Two of these stand at the front corners of a welding cart's cabinet, between floor plate and table. Heights are from the floor plate's upper face, depths from the front panel's inner face.
- The table's underside is at 640 mm.
- The front panel is held by M5 screws at heights of 35, 180, 445 and 590 mm, in one vertical line 20 mm from the side panel's inner face. It comes off for service, and only its outside can be reached.
- Rails are welded to the post's inner and rear faces at its head. Sills, which are welded to the floor plate, butt on the same faces at its foot. All are sawn to suit the post. The table is screwed to the rails.
- The controller's case starts 35 mm behind the front panel.
- Worst load: 2,500 N straight down, with the work on this corner of the table.
- The same post should serve left and right; 600 a year.

A 40 x 40 tube would be the obvious post, but it would run into the controller 35 mm behind the panel. A 40 x 20 tube with a 3 mm wall fits, and turns its wide face to the panel screws. It is S235, sawn to 640 mm, and welded to the floor plate at its foot and to the rails at its head.

Strength is no issue. The section keeps about 290 mm² beside a screw hole, so 2,500 N gives some 9 MPa.

The panel screws need threads that can be used from outside, and a 3 mm wall is thin for M5. Each place therefore has a 7 mm hole with a small countersink for a flush rivet nut. The holes lie on the middle of the wide face, so one post fits either side. They are drilled after welding, when the frame has stopped moving.

The part in CadQuery (millimetres):

```python
"""Front post. z = 0 is the middle of its length, 320 mm above the floor plate's upper face; the front panel lies toward -Y. FLOOR_Z, TABLE_Z and POST_SCREW_Z count from the ground."""

import cadquery as cq

FLOOR_Z, TABLE_Z, PLATE_T = 190, 850, 10
TUBE, TUBE_WALL, SLIM_TUBE = 40, 3, 20  # frame sections
POST_SCREW_Z = (235, 380, 645, 790)
DECK_Z, UNDER_TOP = FLOOR_Z + PLATE_T, TABLE_Z - PLATE_T
POST_H = UNDER_TOP - DECK_Z
PANEL_Z = (DECK_Z + UNDER_TOP) / 2
RIVET_NUT = (7, 7.9)  # hole, head

POST_SCREWS = [z - PANEL_Z for z in POST_SCREW_Z]

bore = (
    cq.Workplane("XY")
    .box(TUBE - 2 * TUBE_WALL, SLIM_TUBE - 2 * TUBE_WALL, POST_H)
    .edges("|Z")
    .fillet(1)
)

result = (
    cq.Workplane("XY")
    .box(TUBE, SLIM_TUBE, POST_H)
    .edges("|Z")
    .fillet(TUBE_WALL + 1)
    .cut(bore)
    .copyWorkplane(cq.Workplane("XZ", origin=(0, -SLIM_TUBE / 2, 0)))
    .pushPoints([(0, z) for z in POST_SCREWS])
    .cskHole(*RIVET_NUT, 90, depth=TUBE_WALL + 0.5)
)
```
